- Part of the lever by which a robot's tail opens a dock's latch. Two links side by side join an upper and a lower bar into one stiff frame.
- Both bars are 20 mm round, bare stainless 304, and lie across the robot's path. From the upper bar, the lower one is 93 mm forward and 73 mm down.
- Each link is centred 48 mm from the middle. Rollers of 36 mm diameter turn on the lower bar's ends, from 62 mm outward.
- The robot may touch only the rollers.
- Opening takes about 100 N. If the latch jams, the robot pushes with up to 520 N, shared by both links.
- The lever swings by 19° at most, in a dry hall, in plain view.
- 300 links a year.

The bars are bare stainless, so the link is too: 304 welds to them with no change of metal and needs no coating. It is laser-cut from 8 mm sheet and tumbled to break its edges.

The shape is a straight bar with round ends, 32 mm wide, over two holes 118.2 mm apart. The rollers set that width. Their radius is 18 mm and the link's end is 16, so the robot's tail meets the rollers 2 mm before it could touch the link. At 8 mm thick, the link also stays 10 mm clear of them sideways.

The holes are 20.2 mm, which lets the bars slide through before welding. In a jam each link takes 260 N. That is worst at the end of the swing, where the links have turned from 38° to 57° and the lower bar hangs 99 mm below the upper one: 26 N m. Across a hole, 1,022 mm³ of section modulus remains, so the stress is about 25 MPa. The link is symmetric, so one part serves both places.

CAD program (FreeCAD, mm):

```python
"""Lever link, with the latch closed. x runs back from the dock's front, y up from the floor, and z across from the middle of the link's thickness."""

import FreeCAD as App
import Part
from FreeCAD import Vector

UPPER_BAR_AT = (738, 168)
LOWER_BAR_AT = (645, 95)
BAR_D = 20
LEVER_T = 8
UP = Vector(0, 0, 1)


def slot(a, b, width):
    """A face with round ends about a and b."""
    along = (b - a).normalize() * (width / 2)
    side = Vector(-along.y, along.x, 0)
    outline = [
        Part.LineSegment(a - side, b - side),
        Part.Arc(b - side, b + along, b + side),
        Part.LineSegment(b + side, a + side),
        Part.Arc(a + side, a - along, a - side),
    ]
    return Part.Face(Part.Wire([curve.toShape() for curve in outline]))


upper, lower = [Vector(*p, -LEVER_T / 2) for p in (UPPER_BAR_AT, LOWER_BAR_AT)]

link = slot(upper, lower, BAR_D + 12).extrude(UP * LEVER_T)
for p in (upper, lower):
    link = link.cut(Part.makeCylinder((BAR_D + 0.2) / 2, LEVER_T, p, UP))

result = link
Part.show(result)
```
